We need 250 shelves a year for an air shower's side case, each parting the blower's suction room from a pressure box and a clean plenum above, with some 700 Pa across it and no leak allowed round the filter. From the cabin face, mid-length and the joint between two wall panels, the walls' inner faces are 224 mm back and 749 to each side, with a double flange 2 thick and 19 deep at mid-back; the blower's outlet, 120 across the case and 140 along it, presses a sponge collar up at 28 below the joint, centred 134 back at +214, and an M16 socket sits 45 back at +670. From ±680 outward the walls return along the cabin face, 1 thick. Between uprights 1 thick, which stand from ±651 to ±681, the panels seat 12 back, with gaskets to 27.5 above and below the joint and M4 screws 14.5 above it every 200 from −600 to 600, pulling with 255 N in all, and 14.5 below it at ±200 and ±600.

Two jobs meet in this sheet: an airtight floor, and a rail for both panels. I fold them from one piece of 1 mm DC01.

The floor lies 28 mm below the panel joint, where the collar presses. Its front edge turns up 56 mm, which puts the joint at mid-height and leaves 0.5 mm above the upper gasket. The lower one laps 1.5 mm onto the fold's curve, but the crown of its D profile, 4.5 mm from that edge, seals on the flat. The upper screws pull about 42 mm above the fold, so it bends with 255 × 42 / (1,302 × 1² / 6) = 49 MPa, low for this steel.

Flanges of 20 mm along back and ends are welded to the walls. The reliefs at the corners, the slot for the double flange and the 1 mm slit behind each upright are closed as well, since a gap there could let air past the filter.

The outlet window is 120 × 140 mm, like the blower's mouth, so none of its sides stands in the jet. A 16.2 mm hole takes the socket. Eleven 6 mm holes for rivet nuts are drilled through a template after welding, so they match the panels. Then all is powder coated.

The model, in FreeCAD:

```python
"""Blower deck. Parts the suction room from the pressure box and the clean plenum.
x runs back from the cabin face, y from mid-length to the left as seen from the cabin, and z up from the floor's underside, 28 below the panel joint."""

import FreeCAD as App
import Part
from FreeCAD import Vector
import math

WIDTH = 1240
DEPTH = 1500
AISLE = 790
CASE, HALF = (WIDTH - AISLE) / 2, DEPTH / 2
PLINTH = 50
SKIN_R = 2.5  # inside the upright folds of the cases
T, TAB = 1.0, 20  # sheet of the cases and the lining, and its welding flanges
PLAY = 0.2  # between sheet edges that meet; sealed with silicone
FLOOR_T = 2
FLOOR = PLINTH + FLOOR_T
FRAME_D = 70
REBATE = 12
POST = 30
RAIL = 56
WALL_V = HALF - FRAME_D
POST_V = WALL_V + T
OPEN_V = POST_V - POST
HIGH_JOINT, JOINT = 1647, 5
LOW_JOINT = 640
LOW_DECK = LOW_JOINT - RAIL / 2
WINDOW_R = 5
PANEL_V, EDGE = WALL_V - 2, 12
LOWER_PANEL = (-PANEL_V, PANEL_V, FLOOR + 2, LOW_JOINT - JOINT / 2)
NOZZLE_PANEL = (-PANEL_V, PANEL_V, LOW_JOINT + JOINT / 2, HIGH_JOINT - JOINT / 2)
SCREW_V = (-600, -200, 200, 600)
PLENUM_SCREW_V = tuple(range(SCREW_V[0], SCREW_V[-1] + 1, 200))  # closer, where the blast pushes a panel off its gasket
LOW_SCREWS = [(v, LOWER_PANEL[3] - EDGE) for v in SCREW_V] + [(v, NOZZLE_PANEL[2] + EDGE) for v in PLENUM_SCREW_V]
RIVET_HOLE = 6
FAN_U = 194
SCROLL_W = 120
SCROLL_TOP, SCROLL_STEP = 200, 28  # the involute grows by one step each quarter turn
SCROLL_LEFT = SCROLL_TOP + 3 * SCROLL_STEP
OUTLET_W = 140
OUTLET_X = OUTLET_W / 2 - SCROLL_LEFT
GLAND_HOLE = 16.2
MOTOR_GLAND = (45, 670, 0)
X = Vector(1, 0, 0)
Z = Vector(0, 0, 1)


def block(xs, ys, zs):
    """A box between the limits."""
    size = [abs(b - a) for a, b in (xs, ys, zs)]
    return Part.makeBox(*size, Vector(min(xs), min(ys), min(zs)))


def holes(d, points, way=Z, reach=5):
    """Holes along the way, reaching so far to each side of their points."""
    return [Part.makeCylinder(d / 2, 2 * reach, Vector(*p) - way * reach, way) for p in points]


def window(x, y, size, radius=WINDOW_R):
    """A cut-out through the sheet at the place."""
    length, width = size
    box = block((x - length / 2, x + length / 2), (y - width / 2, y + width / 2), (-3, 3))
    return box.makeFillet(radius, [e for e in box.Edges if e.BoundBox.ZLength > 1])


def flange(a, b, height, t=T):
    """A flange folded up from a plate on z = 0. Its outer face runs from a to b, with the plate on the left."""
    a, b = Vector(*a, 0), Vector(*b, 0)
    out = (b - a).cross(Z).normalize()

    def at(u, w):
        return a + out * u + Z * w

    def bend(r):
        """The middle of the fold at radius r."""
        return at(-2 * t + r * math.sqrt(0.5), 2 * t - r * math.sqrt(0.5))

    edges = [
        Part.LineSegment(at(-3 * t, 0), at(-2 * t, 0)),
        Part.Arc(at(-2 * t, 0), bend(2 * t), at(0, 2 * t)),
        Part.LineSegment(at(0, 2 * t), at(0, height)),
        Part.LineSegment(at(0, height), at(-t, height)),
        Part.LineSegment(at(-t, height), at(-t, 2 * t)),
        Part.Arc(at(-t, 2 * t), bend(t), at(-2 * t, t)),
        Part.LineSegment(at(-2 * t, t), at(-3 * t, t)),
        Part.LineSegment(at(-3 * t, t), at(-3 * t, 0)),
    ]
    return Part.Face(Part.Wire([e.toShape() for e in edges])).extrude(b - a)


def shelf(front, ears):
    """A plate across a side case from x = front, with flanges to the walls, a slot for their double flange, and from y = ears a tongue to each return.
    The reliefs in its corners are welded shut, so no air passes by the HEPA filter."""
    back, end, bend, seam = CASE - T, HALF - T, SKIN_R, T + SKIN_R
    plate = block((front, back - bend), (bend - end, end - bend), (0, T))
    plate = plate.cut(block((CASE - TAB - PLAY, CASE), (-T - PLAY, T + PLAY), (-T, 2 * T)))
    tongues = [block((T + PLAY, front), (s * ears, s * (end - bend)), (0, T)) for s in (1, -1)]
    flanges = [
        flange((back, bend - end), (back, -seam), TAB),
        flange((back, seam), (back, end - bend), TAB),
        flange((back - bend, end), (T + bend, end), TAB),
        flange((T + bend, -end), (back - bend, -end), TAB),
    ]
    return plate.multiFuse(tongues + flanges).removeSplitter()


def deck(rail):
    """A shelf whose front flange is the rail that seats the wall panels."""
    plate = shelf(REBATE + 2 * T, POST_V + 2 * PLAY)
    return plate.fuse(flange((REBATE, OPEN_V - PLAY), (REBATE, PLAY - OPEN_V), rail)).removeSplitter()


def make_lower_deck():
    return deck(RAIL).cut(holes(RIVET_HOLE, [(REBATE, v, z - LOW_DECK) for v, z in LOW_SCREWS], X))


p = make_lower_deck()
p = p.cut(window(FAN_U - SCROLL_W / 2, -OUTLET_X, (SCROLL_W, OUTLET_W)))
p = p.cut(holes(GLAND_HOLE, [MOTOR_GLAND]))

result = p.removeSplitter()
Part.show(result)
```
